- A shallow tray on the inside of a cabinet door, for choke tubes, cartridges in use and other small parts. The owner should be able to take it off without tools.
- It hangs on a 1 mm steel cover with two upright slots, 2 × 21 mm, 125 mm apart between centres.
- Datum: the slots' lower ends z = 0, cover's outer face y = 0.
- Both cover and tray may carry an 80 µm coat on each face.
- Behind the cover, 40 mm is free; in front, 50 mm.
- Load: 2 kg, at worst along the front edge.
- The door swings and may be shut hard.
- 1,200 a year.

Small parts need a front, two ends and a floor, and all four can come from one blank of 1 mm DC01. The front and ends form a U, 126 mm wide, 26 mm deep and 21 mm high. The floor folds in from the front.

12-bore sets the depth: a cartridge's rim measures up to 22.5 mm and a choke tube over 20 mm. A tray 20 mm deep would leave only about 19 mm clear between cover and front, too little for either; 26 mm leaves about 25 mm.

The ends run on through the slots as hooks. Each has a 10 mm neck that rests on the slot's lower end and a barb that drops 8 mm behind the cover. The throat is 1.8 mm wide, which leaves about 0.5 mm round the coated cover. Lifting the tray 8 mm frees it.

With 20 N at the front edge, the hooks pull on the cover with 20 × 26 / 11 = 47 N together, little for two steel barbs. Laser and brake make it without tooling. It is tumbled to take off sharp edges, then powder coated.

The part in CadQuery (millimetres):

```python
"""Door rail. z = 0 is its top edge, 10 mm above the slots' lower ends; y runs from the cover's outer face to the tray's front."""

import cadquery as cq

THIN = 1
POCKET_W = 126
RAIL_D = 26  # clears the rim of a 12-bore cartridge, up to 22.5 mm
RAIL_H = 21
NECK, DROP, BARB, THROAT = 10, 8, 8, 1.8  # the hooks behind the slots


def block(x, y, z):
    """A box between limits."""
    size = [abs(b - a) for a, b in (x, y, z)]
    return cq.Workplane("XY").box(*size, centered=False).translate((min(x), min(y), min(z)))


depth = RAIL_D
height = RAIL_H

w, b = POCKET_W / 2, 2 * THIN

# front and ends, folded from one sheet
channel = (
    cq.Workplane("XY")
    .moveTo(w, -BARB)
    .lineTo(w, depth - b)
    .tangentArcPoint((w - b, depth), relative=False)
    .lineTo(b - w, depth)
    .tangentArcPoint((-w, depth - b), relative=False)
    .lineTo(-w, -BARB)
    .lineTo(THIN - w, -BARB)
    .lineTo(THIN - w, depth - b)
    .tangentArcPoint((b - w, depth - THIN), relative=False)
    .lineTo(w - b, depth - THIN)
    .tangentArcPoint((w - THIN, depth - b), relative=False)
    .lineTo(w - THIN, -BARB)
    .close()
    .extrude(-height)
)

# floor, folded in from the front
floor = (
    cq.Workplane("YZ")
    .workplane(offset=b - w)
    .moveTo(0.5, -height)
    .lineTo(depth - b, -height)
    .tangentArcPoint((depth, b - height), relative=False)
    .lineTo(depth, 2 * b - height)
    .lineTo(depth - THIN, 2 * b - height)
    .lineTo(depth - THIN, b - height)
    .tangentArcPoint((depth - b, THIN - height), relative=False)
    .lineTo(0.5, THIN - height)
    .close()
    .extrude(2 * (w - b))
)

result = (
    channel
    .cut(block((-w, w), (-THROAT, 0), (-height, -NECK)))
    .cut(block((-w, w), (-BARB, 0), (-height, -NECK - DROP)))
    .cut(block((-w, w), (depth - b, depth), (-height, b - height)))
    .union(floor)
)
```
